- Start button in the chin of a toy robot, 100,000 a year; it passes a finger's push to a small switch.
- Datum: a flat seat on the inner side of the chin wall, forward positive.
- The hole through the wall is 6.2 mm across. The outer surface is 1.3 mm ahead of the seat.
- Behind the seat is a round recess, 8.4 mm across.
- The switch plunger, 2.3 mm across, ends 1.85 mm ahead of the seat and moves 0.25 mm. The switch body starts 2.15 mm behind the seat.
- A child may jab it with 20 N. The chin wall must not take part in stopping it.
- It must not fall out forwards, and it is loaded from behind before the switch board.
- It should be easy to feel with a fingertip.

The plunger already stands ahead of the seat, so the button is a cap that slips over it. The cap is 5.7 mm across at the front and stands 1.5 mm proud of the chin, with its edge rounded to 0.9 mm. A hole of 2.6 mm takes the plunger and leaves a 1 mm crown. A 20 N jab on the 2.3 mm plunger is 20/4.2 = 4.8 MPa, easy for moulded ABS.

A flange 7.8 mm across and 0.95 mm thick keeps it in. It has 0.3 mm to the seat in front and 0.9 mm to the switch body behind, more than the 0.25 mm stroke, so only the switch stops the button.

The flange has just 0.3 mm round it in the recess, and a gate mark can stand 0.5 mm high. I cut one flat, 3.4 mm from the axis, and put the gate there, where it has 0.8 mm.

The part in CadQuery (millimetres):

```python
"""Button. X points forward along its axis; the seat in the chin wall, the brief's datum, is at X = 17.35."""

from math import radians, tan
import cadquery as cq

DRAFT = 0.6
GATE_WELL = 0.5  # room for a gate's vestige, beside a face that runs or fits
BUTTON_D = 5.8
BUTTON_X = 20.2
BUTTON_SEAT_X = 17.35
BUTTON_FLANGE = 0.95
BUTTON_RIM_D = BUTTON_D + 2
BUTTON_FLAT = BUTTON_RIM_D / 2 - GATE_WELL  # the flat for its gate
SPARE = 0.3  # left between flange and seat at rest, so that the chin wall doesn't hold the switch pressed
PLAY = 0.15
BOARD_T = 1
SWITCH_X = 11.2
TACT_H = 7
PLUNGER_D = 2.3


foot = BUTTON_SEAT_X - SPARE - BUTTON_FLANGE
length = BUTTON_X - foot
tip_r = (BUTTON_D - 0.1) / 2
root_r = tip_r + length * tan(radians(DRAFT))

button = (
    cq.Workplane("XY")
    .polyline([(foot, 0), (foot, root_r), (BUTTON_X, tip_r), (BUTTON_X, 0)])
    .close()
    .revolve(360, (0, 0, 0), (1, 0, 0))
    .faces(">X")
    .edges()
    .fillet(0.9)
)

flange = cq.Workplane("YZ", origin=(foot, 0, 0)).circle(BUTTON_RIM_D / 2).extrude(BUTTON_FLANGE)
beyond_flat = cq.Workplane("XY", origin=(foot, BUTTON_FLAT, 0)).box(
    length, BUTTON_RIM_D, 2 * BUTTON_RIM_D, centered=(False, False, True)
)
plunger = (
    cq.Workplane("YZ", origin=(foot, 0, 0))
    .circle(PLUNGER_D / 2 + PLAY)
    .extrude(SWITCH_X + BOARD_T + TACT_H - foot)
)

result = button.union(flange).cut(beyond_flat).cut(plunger)
```
